On the drive end of a driverless pallet truck, a guard must close the space under the floor plate at the front and both sides, so that no foot reaches the wheels. Measured from the steering axis at floor level, the plate's underside is 110 mm up and reaches 341 to each side, 206 forward and 165 back; casters 256 to each side and 25 forward sweep a radius of 65. Around the guard hangs a sprung bumper, 28 to 58 high, whose inner face lies 387 to the side and 255 forward with 116 mm corners and carries screw heads 2.2 high, and which can move in by 53 in any direction. Its four arms, 30 wide and 44 to 50 high, enter 150 either side of centre at the front and 95 behind the axis on the flanks, and its ends curve in to 352 at 205 back. The floor has 10 mm steps; 500 are needed a year.

The guard has to fit between the casters' sweep and a bumper that moves. I put its outer face 332 to the side and 200 forward. That leaves 55 mm to the bumper and 5 inside to the casters. The bumper's screw heads take 2.2 of the 55, so they touch the guard at 52.8, just as the stroke ends; there is nothing to spare. The corners have a 60 mm outside radius, nearly concentric with the bumper's, so the gap holds there too.

It is one strip of 6 mm S235, laser-cut, rolled at two corners and welded under the floor plate. It is 75 deep and ends 35 above the floor, well over a 10 mm step.

The bumper's arms need room to move. Each front notch is 140 wide, the arm plus 55 each side, and reaches 64 high, 14 above the arm. On the flanks the notch starts 25 behind the axis and runs out at the rear end, because the bumper's curved ends move in there as well. Cut edges are broken by 0.3.

The model, in CadQuery:

```python
"""Skirt. The steering axis is x = 0, y = 0 and the front faces -y; z = 0 is the lower edge, 35 above the floor."""

import cadquery as cq

EDGE_BREAK = 0.3  # on the cut edges that a hand meets, where the piece isn't tumbled
BACK_Y, BULKHEAD_T = 175, 10
BULKHEAD_Y = BACK_Y - BULKHEAD_T
FLOOR_Z = 110
BAND_T = 6
SKIRT_HALF, SKIRT_FRONT, SKIRT_R, SKIRT_Z = 332, -200, 60, 35
BUMPER_GAP = 55
BUMPER_END = (352, 205)
BUFFER_H = 60
BRACKET_X, BRACKET_Y, BRACKET_W = 150, 95, 30
BRACKET_TOP = FLOOR_Z - BUFFER_H
BRACKET_WAY, BRACKET_WAY_TOP = BRACKET_W / 2 + BUMPER_GAP, BRACKET_TOP + 14  # the skirt's notches

height = FLOOR_Z - SKIRT_Z
top = BRACKET_WAY_TOP - SKIRT_Z
inside_r = SKIRT_R - BAND_T
inside_half = SKIRT_HALF - BAND_T
bend_x, bend_y = SKIRT_HALF - SKIRT_R, SKIRT_FRONT + SKIRT_R

# the bent U
skirt = (
    cq.Workplane("XY")
    .moveTo(SKIRT_HALF, BULKHEAD_Y)
    .lineTo(SKIRT_HALF, bend_y)
    .tangentArcPoint((-SKIRT_R, -SKIRT_R))
    .lineTo(-bend_x, SKIRT_FRONT)
    .tangentArcPoint((-SKIRT_R, SKIRT_R))
    .lineTo(-SKIRT_HALF, BULKHEAD_Y)
    .lineTo(-inside_half, BULKHEAD_Y)
    .lineTo(-inside_half, bend_y)
    .tangentArcPoint((inside_r, -inside_r))
    .lineTo(bend_x, SKIRT_FRONT + BAND_T)
    .tangentArcPoint((inside_r, inside_r))
    .lineTo(inside_half, BULKHEAD_Y)
    .close()
    .extrude(height)
)

# the bumper's brackets move in these notches
front_notches = (
    cq.Workplane("XZ")
    .pushPoints([(-BRACKET_X, 0), (BRACKET_X, 0)])
    .rect(2 * BRACKET_WAY, 2 * top)
    .extrude(-SKIRT_FRONT)
    .edges("|Y")
    .fillet(8)
)
notch_y0, notch_y1 = BRACKET_Y - BRACKET_WAY, BUMPER_END[1]
side_notches = (
    cq.Workplane("XY")
    .box(2 * SKIRT_HALF, notch_y1 - notch_y0, 2 * top)
    .edges("|X")
    .fillet(8)
    .translate((0, (notch_y0 + notch_y1) / 2, 0))
)
skirt = skirt.cut(front_notches).cut(side_notches)

# the outline and notches are chamfered on both faces, not the edges through the band or along the bends
result = (
    skirt.edges()
    .filter(lambda e: all(abs(e.Length() - length) > 0.001 for length in (BAND_T, height)))
    .chamfer(EDGE_BREAK)
)
```
